Two upright stainless tubes in a transfer aid need a link at knee height, which also carries the knee support.

Datum: midline, floor, and the posts' front faces. Each post is 20 wide with 3 mm corners; its inner side is 122 from the midline and its top 480 up. Four M8 screws come from the rear at 84 either side of the midline, at heights 385 and 455. A steel spacer 16 across surrounds each screw and lands level with the posts' front faces. Around each spacer sits a rubber ring, 37 outside, which needs full backing. While the panel is lowered over the posts there is 20 mm of room ahead of them, falling to 4 at their outer edges.

The knees push forward with 600 N. The hands pull the panel rearward with 500 N, 506 above the middle of the screws. A user who leans back in the belt pulls it rearward with 1140 N, 296 above the same point. Fixings at the legs, 375 below that point, share these moments. 300 a year.

A flat plate across the posts' front faces puts its rear side exactly where the spacers must land. I cut it by laser from 4 mm 304 sheet, which welds to the posts without a change of metal.

- **Height:** the rings span 70 + 37 = 107, so the plate is 110 high, from 365 to 475.
- **Width:** 270. Each end laps its post by 13 and stops 4 short of the end of the flat, where the weld goes.
- **Threads:** 4 mm is too thin to tap for M8. The holes are 10.6, for the pilots of weld nuts on the front.
- **Window:** 100 × 40 in the middle, clear of the rings.

For the knees, 300 N a side pushes the plate away from the posts, and acts 51 from the weld at its end. That is 15.3 N m on a section of 187 mm³ at the window, or 82 MPa. The belt draws the plate onto the posts: 570 N a side, 41 from the post's flat, is 23.4 N m, or 125 MPa, before its moment adds to the pull. The sheet yields at about 210 MPa, which 960 N a side would reach. The belt can pull that hard: if level forces at the leg fixings hold its whole moment, they add 450 N a side, and 1020 N makes 224 MPa. The plate as drawn has no margin for this and should be cut from 5 mm sheet, which brings it down to 143 MPa. How the moments of the hands and the belt, 253 and 337 N m, divide between these screws and the leg fixings has to be settled by a proof load.

The part in build123d (millimetres):

```python
"""Knee bracket. A plate across the posts' front faces, which lie at z = 0; it carries the knee support.
y is the height above the floor, and z points forward."""

from build123d import *

BRACKET_T, BRACKET_END, BRACKET_LOW, BRACKET_TOP = 4, 135, 365, 475  # ahead of the knees
BRACKET_WINDOW = (100, 40, 12)  # width, height, corner radius
KNEE_BOLTS = [(x, z) for z in (385, 455) for x in (-84, 84)]  # from the midline, and height, which is drawn along y
BRACKET_HOLE = 10.6  # takes the weld nut's pilot


def bracket_outline():
    with BuildSketch(mode=Mode.PRIVATE) as sketch:
        with Locations((0, (BRACKET_LOW + BRACKET_TOP) / 2)):
            RectangleRounded(2 * BRACKET_END, BRACKET_TOP - BRACKET_LOW, 3)
            RectangleRounded(*BRACKET_WINDOW, mode=Mode.SUBTRACT)
    return sketch.sketch.face()


with BuildPart() as bracket:
    with BuildSketch():
        add(bracket_outline())
        with Locations(*KNEE_BOLTS):
            Circle(BRACKET_HOLE / 2, mode=Mode.SUBTRACT)
    extrude(amount=BRACKET_T)

result = bracket.part
```
